When power fails, a pin drops beside the motor shaft and has to stop this wheel, which then holds the joint through the gear. The wheel sits loose on a 20 mm shaft between two bronze washers, 31 mm across and 1.5 mm apart. A spring presses them together, and they turn with the shaft at up to 3,030 rpm. The clamped wheel slips at 0.85 N m at most, and it runs dry. The pin is 3 mm thick and points at the shaft's axis. Its end is 19.6 mm from the axis when pulled back and 16.6 mm when dropped. It weighs 0.7 g, and a spring drives it with 0.3 N. From a standstill, the motor may turn no more than 60° before it is caught. 3,000 a year.

A flat star does the job, laser cut from 1.5 mm sheet. Stainless 420 needs no plating, which would wear off under the washers and change the friction.

The round body is 32 mm across. It covers the 31 mm washers fully and stays 0.6 mm clear of the dropped pin. Six teeth give the 60° limit. They reach 18.8 mm from the axis, so they pass the withdrawn pin by 0.8 mm and overlap the dropped one by 2.2 mm. At 3,030 rpm the shaft turns some 36° more while the pin falls to the teeth. A gap then takes about 2.3 ms to pass, and the pin drops 1.1 mm into it, just past the rounded corners.

At 0.85 N m the pin pushes with 0.85 / 0.0177 = 48 N. A tooth 3 mm wide then bends at about 36 MPa. The knock as it catches is far harder: at 3,030 rpm the 6 g wheel meets the pin at 5.6 m/s and has 0.06 J to lose. Soft 420 yields at about 345 MPa, or 460 N on a tooth, and would need a quarter of a millimetre of give to stop within that. Steel on steel gives less, so soft teeth would bend. The wheel must therefore be hardened to about 50 HRC after cutting, and tempered flat. A tooth then bears some 1,800 N and needs only 0.07 mm of give, from the pin and its mount as well. Catches at full speed are still to be tested. Corners are rounded 0.8 mm. The bore is 20.3 mm, so that the wheel can slip on the shaft.

The part in CadQuery (millimetres):

```python
"""Large brake wheel."""

import cadquery as cq

shaft = 20
star_r = 19
star_teeth = 6  # at a wrist's 6,060 rpm a gap takes 2.5 ms to pass, and the pin drops 1.3 into it
STAR_T = 1.5

star = (
    cq.Workplane("XY")
    .circle(star_r - 3)
    .extrude(STAR_T)
    .polarArray(star_r - 3, 0, 360, star_teeth)
    .rect(5.6, 3)
    .extrude(STAR_T)
    .edges("|Z")
    .fillet(0.8)
)
wheel = star.cut(cq.Workplane("XY").circle(shaft / 2 + 0.15).extrude(STAR_T))

result = wheel.rotate((0, 0, 0), (0, 0, 1), 180 / star_teeth)
```
